The shoulder joint of a robot arm has a strain-wave reducer whose open end must be closed, while its input shaft passes out to a belt pulley. The closing part also carries the shaft. Heights are from the reducer's fixed end face, outward positive.

- Fixed ring: 110 mm across, twelve M5 screws on a 100 mm circle, the first at 15°. An O-ring of 84 mm bore and 1 mm cord lies on its face.
- Shaft bearing 12 × 28 × 8, from 0.75 to 8.75.
- Shaft seal 15 × 30 × 5, from −4.5 to 0.5.
- Inside, a spinning dish leaves 36.5 mm diameter, down to −5.25.
- The pulley starts at 10.75. The room round the ring is 114 mm across.
- The belt leaves at −121° and pulls with 173 N. Outward thrust on the bearing is about 190 N, at 5000 rpm.
- Grease must be renewable without opening the joint.
- 400 a year.

Seal, bearing and reducer must share one axis, so one turned part holds all three. Aluminium 6061 is enough: the 1.2 mm lip that stops the bearing sees 190 N over π × 28 × 1.2 = 106 mm², under 2 MPa.

A rim 1.5 mm thick and 2 mm deep fits over the 110 mm ring with 0.01 mm of play. It is cut in the same holding as the seal and bearing seats, so that the shaft runs true to the teeth. The bearing seat is 27.99 mm, a light press.

The plate is 6.5 mm thick, with a 0.75 mm rebate that squeezes the 1 mm O-ring. A 35 mm boss leaves 2.5 mm round the seal and clears the spinning dish by 0.75 mm a side. Its root, from −2 to 0, is 35.4 mm across and clears the dish by 0.55 mm. The outer boss ends at 9.95 mm, 0.8 mm short of the pulley.

Two M5 grease holes lie square to the belt on a 69 mm circle, clear of both its runs. New grease enters at one, and air and old grease leave at the other.

The model, in CadQuery:

```python
"""J2 input cap. z = 0 is the seat on the arm's cheek, 19 mm inward of the reducer's end face, from which the brief measures."""

import cadquery as cq

CLEARANCE = {2.5: 2.9, 3: 3.4, 4: 4.5, 5: 5.5, 6: 6.6, 8: 9, 10: 11}

# the reducer
FLANGE, WIDTH, PCD, COUNT, SCREW, CUP = 110, 14, 100, 12, 5, 81
# 6001-ZZ
BEARING_OUTER, BEARING_WIDTH = 28, 8
SEAL_OUTER, SEAL_WIDTH = 30, 5
POT_FLANGE_T = 5
CAP_T = 6.5
FIRST, BELT_WAY = 15, -121

LEAD = 0.5
EDGE = 0.3
CLOSE = 0.01
TIGHT = 0.01
RIM, RIM_H, CORD, REBATE = 1.5, 2, 1, 0.75  # a cap's rim round its reducer, its O-ring and the rebate for it
SEAL_WALL = 2.5  # of the boss round a cap's seal

# Where the pieces along the input shaft begin, from the cheek's seat
cap = POT_FLANGE_T + WIDTH
bearing = cap + REBATE
spacer = bearing + BEARING_WIDTH
seal = bearing - (SEAL_WIDTH + 1) + 0.75

foot, back, top, step = cap - RIM_H, cap + CAP_T, spacer + 1.2, seal + SEAL_WIDTH

boss_r = SEAL_OUTER / 2 + SEAL_WALL
cap_r = FLANGE / 2 + RIM
collar_r = (BEARING_OUTER + 7) / 2
bore_r = (BEARING_OUTER - 2) / 2
rim_r = (FLANGE + CLOSE) / 2
rebate_r = (CUP + 3) / 2 + CORD
seal_r = SEAL_OUTER / 2
bearing_r = (BEARING_OUTER - TIGHT) / 2

section = [
    # boss round the seal
    (seal_r + LEAD, seal),
    (boss_r - EDGE, seal),
    (boss_r, seal + EDGE),
    (boss_r, foot),
    (boss_r + 0.2, foot),
    (boss_r + 0.2, cap),
    # rebate
    (boss_r + 0.4, cap),
    (boss_r + 0.4, bearing),
    (rebate_r, bearing),
    (rebate_r, cap),
    # rim
    (rim_r, cap),
    (rim_r, foot),
    (cap_r - EDGE, foot),
    (cap_r, foot + EDGE),
    (cap_r, back - EDGE),
    (cap_r - EDGE, back),
    # collar round the bearing
    (collar_r, back),
    (collar_r, top - EDGE),
    (collar_r - EDGE, top),
    (bore_r + EDGE, top),
    (bore_r, top - EDGE),
    # bearing seat
    (bore_r, spacer),
    (bearing_r, spacer),
    (bearing_r, step),
    # seal seat
    (seal_r, step),
    (seal_r, seal + LEAD),
]

part = cq.Workplane("XZ").polyline(section).close().revolve(360, (0, 0, 0), (0, 1, 0))

# screw holes
part = (
    part.copyWorkplane(cq.Workplane("XY", origin=(0, 0, back)))
    .polarArray(PCD / 2, FIRST, 360, COUNT)
    .hole(CLEARANCE[SCREW])
)

# grease holes
part = (
    part.copyWorkplane(cq.Workplane("XY", origin=(0, 0, back)))
    .polarArray((CUP - 2 * SCREW - 2) / 2, BELT_WAY + 90, 360, 2)
    .hole(SCREW)
)

result = part
```
